An indoor guide robot of 43 kg runs on two driven wheels, and this is the tyre of one.

- The axle's centre is 82.5 mm above the floor.
- The wheel's aluminium rim is 126.0 mm in diameter at its inner edge and narrows evenly to 124.9 mm, 40 mm further out. The tyre is bonded to it.
- Free width is 53 mm, centred 20 mm outward of that inner edge.
- The tyre carries 76 N at rest and about 117 N with the suspension fully up.
- Peak drive torque is 8 N m, and top speed 139 rpm.
- It runs on dry tile and vinyl in hospitals and museums, where it should be quiet, and crosses 10 mm sills.
- 4,000 are needed a year.

With light loads, sills to cross and no wish for punctures, a solid tyre is enough. It is natural rubber, pressed in a mould round a core with the rim's own taper. The taper lets the core out and gives an even bond.

The tyre is 165 mm across and 45 mm wide, which leaves 4 mm free on each side. The rubber is 19.8 mm thick under the middle of the tread, to soften sills. The bond is barely loaded: 8 N m at a 63 mm radius is 127 N, spread over some 15,700 mm².

The shoulders are rounded to 9 mm. Thirty grooves a side, 2.5 mm wide and 2 mm deep, leave a smooth band of 10 mm in the middle, so that rubber always touches the floor and the tread doesn't drum. The two rows are offset by half a pitch for the same reason. Both mouths of the bore are flared.

The part in CadQuery (millimetres):

```python
"""Tyre. It turns about z; z = 0 is the middle of its width, +z points outward, and the rim's inner edge lies at z = -20."""

import cadquery as cq

TYRE_D = 165
TYRE_W = 45
RIM_D = 126
RIM_END = -20
SIDES = (-1, 1)

r, half = TYRE_D / 2, TYRE_W / 2
tyre = (
    cq.Workplane("XZ")
    .moveTo(RIM_D / 2, RIM_END)
    .lineTo(RIM_D / 2 + 3, -half)
    .lineTo(r - 9, -half)
    .tangentArcPoint((9, 9))
    .lineTo(r, half - 9)
    .tangentArcPoint((-9, 9))
    .lineTo(RIM_D / 2 + 2.5, half)
    .lineTo(RIM_D / 2 - 0.56, -RIM_END)
    .close()
    .revolve(360, (0, 0), (0, 1))
)
for s in SIDES:  # tread grooves beside a smooth middle band
    grooves = (
        cq.Workplane("XY", origin=(0, 0, s * (half / 2 + 5)))
        .polarArray(r, 3 * s, 360, 30)
        .box(4, 2.5, half, combine=False)
    )
    tyre = tyre.cut(grooves)

result = tyre
```
